Please design the cover that forms the top and near side of a benchtop oven's cabinet, 400 a year. It is lowered over the finished chassis and must lift off for service.

Datum: x runs back from the cabinet's front, y from its centre plane (near side negative), z up from the bench.

- Cabinet outside: y ±229, z 20 to 524, x 0 to 560, including a 1.2 mm back panel.
- Chassis: y ±226.8 up to z 500, y ±225.5 above that, top at z 521.8. Its base sheet has its upper face at z 22.
- Far side panel: inner face at y 227.8, spot-welded to this cover.
- Back panel screws, 4.2 mm tapping: y -216 at z 250 and 470; y ±90 at z 511. One more at y -216, z 30 passes through into the base.
- Front screw from below: x 17, y -219.7.
- Control panel between the front edges: y ±212.5.
- Protective earth: the cover takes it from the base and the back panel through its screws, on bare seats.
- Free passage for a valve neck at x 68, z 300 and a gauge stem at x 68, y 0, both under 22 mm. These two and the far panel's vent valve are screwed in once the cover is on, and come out before it lifts.

Indoor use, wiped with alcohol; only handling loads.

The cover carries almost nothing, so 1.2 mm DC01 steel is enough, laser-cut, folded and powder coated. The pilot holes and the sheet round them are masked from the powder, because the cover takes its earth through those screws. Top and near side are one sheet, which saves a seam on the side the user sees.

It clears the chassis by 1 mm at top and side. On the far edge a 20 mm flange turns down with its outer face at y 227.8, where the far panel laps over it for spot welding.

Lips stiffen the open edges. The front ones are 15 mm, so the side lip ends at y -214, 1.5 mm clear of the control panel. The rear ones are 22 mm and take the back screws in 3.3 mm pilot holes; the lowest hole is 5.5 mm, because that screw bites in the base. Mitred corners let the lips fold without meeting.

At the bottom the front lip turns back into a 24 mm toe that stands on the base and takes the screw from below, out of sight. Two 24 mm holes clear the valve and gauge.

CAD program (build123d, mm):

```python
"""Housing."""

from build123d import *

UP = (0, 0, 1)
DOWN = (0, 0, -1)
REAR = (1, 0, 0)
ON, UNDER = (Align.CENTER, Align.CENTER, Align.MIN), (Align.CENTER, Align.CENTER, Align.MAX)
BOTH = (-1, 1)
PILOT = 3.3
CLEAR = 5
DEPTH, WIDTH, HEIGHT, FOOT_H = 560, 458, 504, 20
SKIN = 1.2
SHEET = 2
SIDE, TOP = WIDTH / 2, FOOT_H + HEIGHT
AXIS, PORT_X = 300, 68  # height of the chamber's middle; plane of gauge and valves
FRONT_LIP, REAR_LIP, BASE_H, FLANGE, PORT_HOLE = 15, 22, 16, 20, 24
TOE_L, TOE_W = 24, FRONT_LIP - 3 * SKIN  # each front lip ends in a toe that stands on the base
FLOOR = FOOT_H + SHEET


def at(x, y, z, axis=UP):
    """A place whose z points along axis; its x is the product's x, or y if the axis lies along x."""
    return Plane((x, y, z), (0, axis[0], 0) if axis[0] else (1, 0, 0), axis).location


VALVES = [at(PORT_X, s * SIDE, AXIS, (0, s, 0)) for s in BOTH]  # vacuum, and the vent on the far side
GAUGE = at(PORT_X, 0, TOP)
TOE_SCREWS = [at(TOE_L - 7, s * (SIDE - FRONT_LIP + TOE_W / 2), FOOT_H, DOWN) for s in BOTH]
REAR_SCREWS = [at(DEPTH, s * (SIDE - 13), FOOT_H + 10, REAR) for s in BOTH]
BACK_SCREWS = [at(DEPTH, s * y, z, REAR) for y, z in ((SIDE - 13, 250), (SIDE - 13, 470), (90, TOP - 13)) for s in BOTH]


def fold(plane, points, t, length):
    """Sheet of thickness t, bent at a radius of t along a centre line, centred on the plane."""
    here, *corners = map(Vector, points)
    with BuildPart() as strip:
        with BuildSketch(plane):
            with BuildLine():
                for corner, onward in zip(corners, corners[1:]):
                    start, end = (corner + (p - corner).normalized() * 1.5 * t for p in (here, onward))
                    TangentArc(start, end, tangent=Line(here, start) % 1)
                    here = end
                Line(here, corners[-1])
            trace(line_width=t)
        extrude(amount=length / 2, both=True)
    return strip.part


def pierce(places, d):
    """Holes through the sheet that lies at these places."""
    with Locations(*places):
        Cylinder(d / 2, 14, mode=Mode.SUBTRACT)


SKIN_L, BEND = DEPTH - SKIN, 2 * SKIN


def lips(edge):
    """Centre line of a skin at that edge, with its front and rear lips turned in."""
    m = SKIN / 2
    return [(m, edge - FRONT_LIP), (m, edge - m), (SKIN_L - m, edge - m), (SKIN_L - m, edge - REAR_LIP)]


def make_far_side():  # the far panel's shape; its mirror image is this cover's near side
    m = SKIN / 2
    with BuildPart() as side:
        add(fold(Plane.XY.offset((FOOT_H + TOP - BEND - 1) / 2), lips(SIDE), SKIN, HEIGHT - BEND - 1))
        with Locations(Pos(DEPTH / 2, SIDE, TOP - 1) * Rot(45, 0, 0)):
            Box(DEPTH, 4 * REAR_LIP, REAR_LIP, align=ON, mode=Mode.SUBTRACT)  # mitres
        with Locations((0, SIDE - BEND, FLOOR + BEND)):
            Box(2 * BEND, FRONT_LIP, BASE_H, align=(Align.CENTER, Align.MAX, Align.MAX), mode=Mode.SUBTRACT)
        add(fold(Plane.XZ.offset(TOE_SCREWS[0].position.Y), [(m, FLOOR + FLANGE), (m, FLOOR + m), (TOE_L, FLOOR + m)], SKIN, TOE_W))
        pierce(REAR_SCREWS, CLEAR + 0.5)
        pierce(BACK_SCREWS + TOE_SCREWS, PILOT)
        pierce(VALVES, PORT_HOLE)
    return side.part


y, z = SIDE - SKIN / 2, TOP - SKIN / 2
with BuildPart() as housing:
    add(fold(Plane.XZ.offset(SKIN / 2), lips(TOP), SKIN, WIDTH - SKIN - 2 * BEND - 2))
    with Locations(*[Pos(DEPTH / 2, s * SIDE, TOP + 0.5) * Rot(s * 45, 0, 0) for s in BOTH]):
        Box(DEPTH, 4 * REAR_LIP, REAR_LIP, align=UNDER, mode=Mode.SUBTRACT)  # mitres
    add(fold(Plane.YZ.offset(SKIN_L / 2), [(-y, TOP - FLANGE), (-y, z), (y - SKIN, z), (y - SKIN, TOP - FLANGE)], SKIN, SKIN_L - 2 * BEND))
    add(make_far_side().mirror(Plane.XZ))
    pierce(BACK_SCREWS, PILOT)
    pierce([GAUGE], PORT_HOLE)

result = housing.part
```
